- First segment of a robot finger, between the knuckle and the next joint.
- Datum: the knuckle's axis, at the finger's middle plane. The next joint is parallel to it, 45 mm further out.
- Knuckle: two levers on the motor's shaft, one on each side. Each is 7 mm wide with a round end, 3 mm thick, and lies from 5.4 to 8.4 mm off the middle plane. M2 screws cross both levers, 14 and 20.5 mm from the axis.
- The motor's corners toward the finger reach 8.5 mm from the knuckle's axis and must stay clear as the finger curls.
- Next segment: a fork with 7.6 mm between its cheeks, 16.4 mm round at the joint, on a 3 mm pin that is fixed in the fork.
- Torque at the knuckle: 0.3 N m at most.
- Black, smooth to the touch; 100 a year.

At 100 a year, with pockets on both sides and a narrow tongue, this suits powder-printed PA12. It comes out of the powder grainy, so it is tumbled smooth and then dyed black. No tool is needed.

The body is 15 mm thick and 16.8 mm wide, with 3 mm rounded edges. It starts 10.5 mm from the knuckle, so it passes the motor's corners with 2 mm to spare. Pockets 3 mm deep and 7.4 mm wide take the levers flush. The levers' sides carry the torque along with two M2 screws in 2.4 mm holes. If the screws carried it all, they would see 0.3 / 0.0065 = 46 N.

Toward the next joint the body ends 9.5 mm short of the pin, clear of the fork's 8.2 mm radius. A tongue 6.8 mm wide goes on into the fork, with 0.4 mm free on each side. Its 3.3 mm hole turns freely on the pin.

The model, in build123d:

```python
"""Finger root."""

from build123d import *

CLEAR = {2: 2.4, 3: 3.4, 4: 4.5, 5: 5.5, 6: 6.6, 8: 9}  # clearance holes
THIN = 3
PROXIMAL = 45
FINGER_HALF = 8.4
FINGER_T = 15
TONGUE_HALF = 3.4
LEVER_W = 7
LEVER_HOLES = (14, 20.5)
PIN_D = 3


def rod(a, b, d):
    a, b = Vector(a), Vector(b)
    return Solid.make_cylinder(d / 2, (b - a).length, Plane(a, z_dir=b - a))


def slab(x=(-500, 500), y=(-500, 500), z=(0, 2200)):
    return Solid.make_box(x[1] - x[0], y[1] - y[0], z[1] - z[0], Plane((x[0], y[0], z[0])))


def pin_at(x, z, start, end, d):
    return rod((x, start, z), (x, end, z), d)


r, pocket, floor = FINGER_T / 2, LEVER_W / 2 + 0.2, FINGER_HALF - THIN
with BuildPart() as bone:
    add(slab((-r, r), (-FINGER_HALF, FINGER_HALF), (9.5 - PROXIMAL, -10.5)))
    fillet(bone.edges().filter_by(Axis.Z), 3)
    add([pin_at(0, -PROXIMAL, -TONGUE_HALF, TONGUE_HALF, FINGER_T), slab((-r, r), (-TONGUE_HALF, TONGUE_HALF), (-PROXIMAL, 12 - PROXIMAL))])
    add([slab((-pocket, pocket), ends, (-LEVER_HOLES[1] - pocket, 0)) for ends in ((floor, 12), (-12, -floor))], mode=Mode.SUBTRACT)
    add([pin_at(0, -PROXIMAL, -9, 9, PIN_D + 0.3), *[pin_at(0, -z, -9, 9, CLEAR[2]) for z in LEVER_HOLES]], mode=Mode.SUBTRACT)

result = bone.part
```
